Wanted: the fitting at the lower end of a drone's compass mast. It lets the mast be removed by hand and returns it to the same heading.

- Mast: a carbon rod, 4 mm across, joined to the fitting for good.
- Below: a threaded stub, 10 mm across, with a flat top. A slot crosses it, 3 mm wide and 3.5 mm deep, its middle 0.75 mm beside the axis.
- Around: a nut slips over the fitting from above. Its shoulder has a 6.8 mm hole and presses down 3.5 mm above the stub's top; below the shoulder the nut is 9 mm inside.
- Side load in a hard landing: 5 N, 140 mm above that shoulder.
- Heading repeatable within half a degree either way. Non-magnetic.
- Yearly need: 1,000.

The fit in the slot sets the heading, so the piece is machined: turned from aluminium 6061 in one chucking, then both flanks of the tongue are milled from one zero.

The tongue is 2.95 mm wide in the 3 mm slot. Over its length of more than 7 mm, the 0.05 mm of play lets the mast turn by less than half a degree either way. It sits 0.75 mm off the axis like the slot, so it cannot go in back to front. At 3 mm deep it stays off the slot's floor.

A flange, 8.6 mm across and 3.5 mm high, takes the nut's pressure. Above it the body is 6.5 mm, to pass the nut's 6.8 mm hole, and reaches 16 mm above the stub. The rod is glued into a 4.1 mm bore, 14 mm deep above a 2 mm floor. At the flange, 5 N x 140 mm gives 31 MPa in the 1.2 mm wall, little for this alloy.

The model, in CadQuery:

```python
"""Mast ferrule."""

import cadquery as cq

EDGE = 0.3  # lead-in and broken edge
MAST_D = 4
FERRULE_FLANGE, FERRULE_D, FERRULE_H, FERRULE_FLOOR = (8.6, 3.5), 6.5, 16, 2
MAST_SLOT_X = 0.75
TONGUE = (2.95, 3)


def half_section(points):
    """(radius, z) points of a round piece."""
    return cq.Workplane("XZ").polyline(points).close()


FERRULE_OUTSIDE = [(FERRULE_D / 2 - EDGE, FERRULE_H), (FERRULE_D / 2, FERRULE_H - EDGE), (FERRULE_D / 2, FERRULE_FLANGE[1]), (FERRULE_FLANGE[0] / 2, FERRULE_FLANGE[1]),
                   (FERRULE_FLANGE[0] / 2, 0)]
ROD_BORE = MAST_D + 0.1

wide, deep = TONGUE
flank = [(wide / 2, 0), (wide / 2, EDGE - deep), (wide / 2 - EDGE, -deep)]
tongue = (
    cq.Workplane("XZ")
    .polyline([(MAST_SLOT_X + side * x, z) for side in (1, -1) for x, z in flank[::side]])
    .close()
    .extrude(FERRULE_FLANGE[0], both=True)
)
ferrule = (
    cq.Workplane("XY")
    .circle(FERRULE_FLANGE[0] / 2)
    .extrude(-deep)
    .intersect(tongue)
    .union(
        half_section([(0, 0), (0, FERRULE_FLOOR), (ROD_BORE / 2, FERRULE_FLOOR), (ROD_BORE / 2, FERRULE_H), *FERRULE_OUTSIDE])
        .revolve(360, (0, 0), (0, 1))
    )
)

result = ferrule
```
